One pin joins three pieces at the hinge of a bench bag sealer. Measured from its middle, it passes two lever cheeks at 13 to 15 mm, the arm's hubs out to 29 mm, and two steel bracket ears, 3 mm thick, at 29.5 to 32.5 mm. All bores are reamed to 10 mm.

It turns in the ears through about 26° at each seal and stays fixed in the arm, where an M4 set screw meets it 23.5 mm from the middle, on one side only. It is pushed in by hand from the side, through all the bores, and should come out again for repair.

The lever loads it with 300 N. When the arm flies open, the ears together take 1.1 kN. Dry room. Make 10,000 a year.

Strength is no issue here: 550 N on a 10 × 3 mm ear is 18 MPa. Fit and assembly decide the shape.

The pin is ground to 9.91 mm and its nickel coat brings it to 9.92 mm, which leaves 0.08 mm to turn in the ears and to slide through all the bores by hand. It is 70 mm long and stands 2.5 mm out of each ear. Both ends are rounded to 2 mm, so they find the next bore.

The set screw bears on a flat 5 mm long and nearly 0.5 mm deep. It locks the pin against turning and sliding, and any burr it raises stays below the bore's surface, so the pin can still be drawn out. There is a flat at 23.5 mm on both sides of the middle, so either end may go in first.

Free-cutting steel 11SMnPb30 suits turning from bright bar. A 5 µm nickel coat keeps off rust.

CAD program (CadQuery, mm):

```python
"""Hinge pin."""

import cadquery as cq

PIN_D = 10
PIN_L = 70
PIN_PLAY = 0.08
PIN_END_R = 2
SET_SCREW_Y = 23.5
FLAT_X, FLAT_L = PIN_D / 2 - 0.5, 5  # the flat on the pin that the set screw bears on

pin = (
    cq.Workplane("XY")
    .circle((PIN_D - PIN_PLAY) / 2)
    .extrude(PIN_L / 2, both=True)
    .edges("%CIRCLE")
    .fillet(PIN_END_R)
)

# two flats, so that either end goes in first
flats = (
    cq.Workplane("XY")
    .pushPoints([(-FLAT_X, 0, z) for z in (-SET_SCREW_Y, SET_SCREW_Y)])
    .box(PIN_D, PIN_D, FLAT_L, centered=(False, True, True))
    .translate((-PIN_D, 0, 0))
)

result = pin.cut(flats)
```
